The drone's tank hangs between its legs, and this bracket joins one of its corners to a leg. Two are needed a machine, 4,000 a year.

Datum is a point on the leg's axis, x outboard, y along the skid. The leg is 16 mm anodised tube that leans inward by 20° as it rises, with a 3.2 mm cross hole along y at the datum. The next leg stands 100 mm away toward -y, so tools can only come from +y.

The tank's ear bolts up from below with an M4 screw, 20.5 mm inboard of the datum. The ear's top must bear on a level face 14 mm below the datum. In the ear stands a steel sleeve, 8 mm outside, through which the screw pulls with 2.5 kN; 7.5 mm of thread reaches past it.

A hard landing adds 110 N downward. The place is wet with fertiliser, and the bracket must not slip or turn on the leg.

A slit sleeve grips the leg without weakening it, and a screw into the leg's cross hole fixes height and angle. Sleeve, ears and offset post in one piece make this a die-casting, in painted A380.

The sleeve is 21.5 mm outside and 32 mm long, cored with draft and then bored 16.15 mm to pass anodised tube. Two M3 screws, 8 mm above and below the middle, pinch its 1.5 mm slit on the outboard side. Their heads and the locating screw face +y, where a key can reach.

The post stands upright although the sleeve leans. It is 8.6 mm across and 25 mm high, tapped M4 for 12 mm. A 4 mm web ties it to the sleeve against 110 N x 20.5 mm = 2.3 N m. Its foot widens to 16 mm, so the sleeve and the ear round it both find a seat, and is machined flat to take the preload squarely.

The part in OpenSCAD (millimetres):

```openscad
// Mirrored tank clamp.

$fn = 96;
eps = 0.01;

M3 = 3;
M4 = 4;
M3_CLEAR = 3.4;
CAST_DRAFT = 2;
TRACK = 470;
SPLAY = 20;
SLEEVE_D = 28;
SKID_Z = SLEEVE_D / 2;
PINCH_D = 21.5;
PINCH_BORE = 16.15;  // the bore takes anodised tube up to 0.1 over size
SLIT = 1.5;
PINCH_EAR_X = 14;
PINCH_EAR_D = 7.4;
PINCH_EAR_W = 12;
TANK_CLAMP_Z = 194;
TANK_CLAMP_L = 32;
TANK_CLAMP_EARS = [-8, 8];
TANK_POST_D = 8.6;
TANK_POST_H = 25;
TANK_POST_THREAD = 12;
TANK_WEB = 4;
TANK_FOOT_D = 16;
TANK_FOOT_T = 2;
TANK_FOOT_SLOPE = 20;
EAR_Z = 180;
TANK_SCREW_X = 149;

function leg_x(z) = TRACK / 2 - (z - SKID_Z) * tan(SPLAY);

reach = leg_x(TANK_CLAMP_Z) - TANK_SCREW_X;

// from a leg's frame to the upright one of the post
module at_tank_post() {
    rotate([0, SPLAY, 0])
        translate([-reach, 0, EAR_Z - TANK_CLAMP_Z])
            children();
}

// Ears across the slit of a leg clamp; z is the leg's axis.
module pinch_ears(heights) {
    for (z = heights)
        hull()
            for (x = [PINCH_EAR_D / 2, PINCH_EAR_X], side = [-90, 90])
                translate([x, 0, z])
                    rotate([side, 0, 0])
                        cylinder(h = PINCH_EAR_W / 2, r1 = PINCH_EAR_D / 2,
                                 r2 = PINCH_EAR_D / 2 - PINCH_EAR_W / 2 * tan(CAST_DRAFT));
}

// Clear on the head's side of the slit, tapped on the other; and the thread of the screw that enters the leg.
module pinch_holes(heights, pin) {
    for (z = heights)
        translate([PINCH_EAR_X, 0, z]) {
            rotate([-90, 0, 0]) cylinder(h = PINCH_EAR_W, d = M3_CLEAR);
            rotate([90, 0, 0]) cylinder(h = PINCH_EAR_W, d = M3);
        }
    translate([0, 0, pin])
        rotate([-90, 0, 0]) cylinder(h = PINCH_D, d = M3);
}

// The post with its rounded top and a wide foot for the tank's ear.
module tank_post() {
    rim = TANK_FOOT_D / 2;
    post = TANK_POST_D / 2;
    round = TANK_WEB / 2;
    rotate_extrude()
        polygon(concat(
            [[0, 0], [rim, 0], [rim, TANK_FOOT_T],
             [post, TANK_FOOT_T + (rim - post) * tan(TANK_FOOT_SLOPE)]],
            [for (a = [0:5:90])
                [post - round + round * cos(a), TANK_POST_H - round + round * sin(a)]],
            [[0, TANK_POST_H]]
        ));
}

module tank_web() {
    rotate([90, 0, 0])
        linear_extrude(TANK_WEB, center = true)
            polygon([
                [0, 0],
                [reach - TANK_WEB, TANK_WEB / 2],
                [reach - PINCH_D / 2, TANK_POST_H - TANK_WEB / 2],
                [0, TANK_POST_H - TANK_WEB / 2]
            ]);
}

// z is the leg's axis; the post stands upright.
module tank_clamp() {
    difference() {
        union() {
            cylinder(h = TANK_CLAMP_L, d = PINCH_D, center = true);
            pinch_ears(TANK_CLAMP_EARS);
            at_tank_post() {
                tank_post();
                tank_web();
            }
        }
        cylinder(h = 2 * TANK_CLAMP_L, d = PINCH_BORE, center = true);
        translate([0, -SLIT / 2, -TANK_CLAMP_L])
            cube([PINCH_D, SLIT, 2 * TANK_CLAMP_L]);
        pinch_holes(TANK_CLAMP_EARS, 0);
        at_tank_post()
            translate([0, 0, -eps])
                cylinder(h = TANK_POST_THREAD + eps, d = M4);
    }
}

tank_clamp();
```
